A belt pulley drives a strain wave gear's wave generator through this shaft, at up to 4,170 rpm and 1.3 N m, round a 12 mm tube that passes right through it. Behind the generator's rear face, the datum, follow a 24 × 32 × 4 mm lip seal at 1 to 5 mm, a 20 × 32 × 7 mm ball bearing at 6.5 to 13.5, the pulley up to 22.5 with a 19 mm D-bore, and a 17 × 26 × 5 mm bearing at 23.5 to 28.5 mm. In front, the generator has a 22 mm D-bore and is 6 mm long, and a 12 × 18 × 3 mm seal at 7.5 to 10.5 mm must turn with the shaft and run on the tube; both D-bores have flats 0.5 mm deep. The loaded gear pulls the generator forward with an estimated 400 N at most, and 800 shafts are needed a year.

Torque hardly matters: in the 19 mm section with its 13 mm bore, 1.3 N m gives about 1 MPa. The seats set the sizes. I turn the shaft from C45, harden the 24 mm seal track to 55 HRC and grind it with the bearing seats.

Diameters fall toward the rear from 24 to 20, 19 and 17 mm, so bearing, pulley and bearing go on from behind in turn. Toward the front, a 22 mm seat takes the generator against the 24 mm shoulder. Flats 0.5 mm deep drive generator and pulley.

The forward pull needs a positive stop, so a 1.3 mm groove in front of the generator takes a circlip. The seat for the inner seal, 18 mm across, starts 0.2 mm beyond the groove. Straight under the groove the metal is therefore still 4 mm thick, but from the groove's front corner to the seat's inner corner it is only 1.5. The circlip's 400 N pass through there, over some 92 mm², and give about 4 MPa, so it holds. The 13 mm bore leaves 0.5 mm all round the tube. Overall length is 39 mm.

The part in OpenSCAD (millimetres):

```openscad
// Input shaft 17. Hollow, with flats for the wave generator and the pulley, and a groove for the circlip. z = 0 lies 1 mm behind the wave generator's rear face, and +z points to the front

$fn = 96;
eps = 0.01;

TIGHT = 0.008;  // k5 on a ball bearing's journal
PRESS = 0.02;
PULLEY_PRESS = 0.04;  // still tight in the widest H7 bore
LEAD = 0.5;  // lead-in chamfer
belt_room = 6 + 4;
FLAT = 0.5;  // depth of a driving flat
SPIGOT = 1.5;  // height of a pilot
REGISTER = 2;  // depth of a pilot's recess

// DIN 471 ring before a wave generator, which the loaded gear draws into its cup
groove = 21;  // diameter
width = 1.3;
nose = 4.5;  // of the input shaft, beyond the wave generator

PLATE_RIM = 10;  // the edge of a joint plate that shows beside the seam
PLATE = PLATE_RIM + 2.5;
CAM_START = 1;

spline = 6.5;  // width of the circular spline
front_bearing = [20, 32, 7];  // bore, outside, width
rear_bearing = [17, 26, 5];
inner_seal = [12, 18, 3];  // shaft, bore, width
outer_seal = [24, 32, 4];

cam_end = spline - SPIGOT + REGISTER;
cam_bore = outer_seal[0] - 2;
shaft_end = cam_end + nose;
pulley_bore = rear_bearing[0] + 2;

// From the front: seats of inner seal and wave generator, track of the outer seal, seats of front bearing, pulley and rear bearing. The pulley stops at the front bearing.
bore = inner_seal[0] / 2 + 0.5;
seal = inner_seal[1] / 2;
depth = inner_seal[2];
track = outer_seal[0] / 2;
cam = (cam_bore + PRESS) / 2;
front = (front_bearing[0] + TIGHT) / 2;
pulley = (pulley_bore + PULLEY_PRESS) / 2;
rear = (rear_bearing[0] + TIGHT) / 2;
stop = front_bearing[2] - PLATE;
back = -PLATE - belt_room;
rear_end = back - rear_bearing[2];

input_shaft_section = [
    [bore, shaft_end - depth],
    [seal, shaft_end - depth],
    [seal, shaft_end, 0.3],
    [cam, shaft_end, LEAD],
    [cam, CAM_START],
    [track, CAM_START],
    [track, stop, 0.4],
    [front, stop],
    [front, LEAD - PLATE],
    [pulley, -PLATE],
    [pulley, back, 0.3],
    [rear, back],
    [rear, rear_end, 0.3],
    [bore, rear_end]
];

function point(corner) = [corner[0], corner[1]];

function toward(a, b, distance) = a + distance * (b - a) / norm(b - a);

// Points (radius, z) of a turned outline; a corner's third number is its chamfer.
function chamfered(corners) = [
    for (k = [0 : len(corners) - 1])
        let (
            n = len(corners),
            p = point(corners[k]),
            before = point(corners[(k + n - 1) % n]),
            after = point(corners[(k + 1) % n]),
            size = corners[k][2]
        )
        each is_undef(size) ? [p] : [toward(p, before, size), toward(p, after, size)]
];

module ring(bore, outside, start, end) {
    rotate_extrude()
        translate([bore / 2, start])
            square([(outside - bore) / 2, end - start]);
}

module shaft_flat(diameter, start, end) {
    translate([diameter / 2 - FLAT, -diameter / 2, start])
        cube([2, diameter, end - start]);
}

difference() {
    rotate_extrude()
        polygon(chamfered(input_shaft_section));
    ring(groove, cam_bore + 1, cam_end, cam_end + width);
    shaft_flat(cam_bore, CAM_START, shaft_end + eps);
    shaft_flat(pulley_bore, back - eps, -PLATE);
}
```
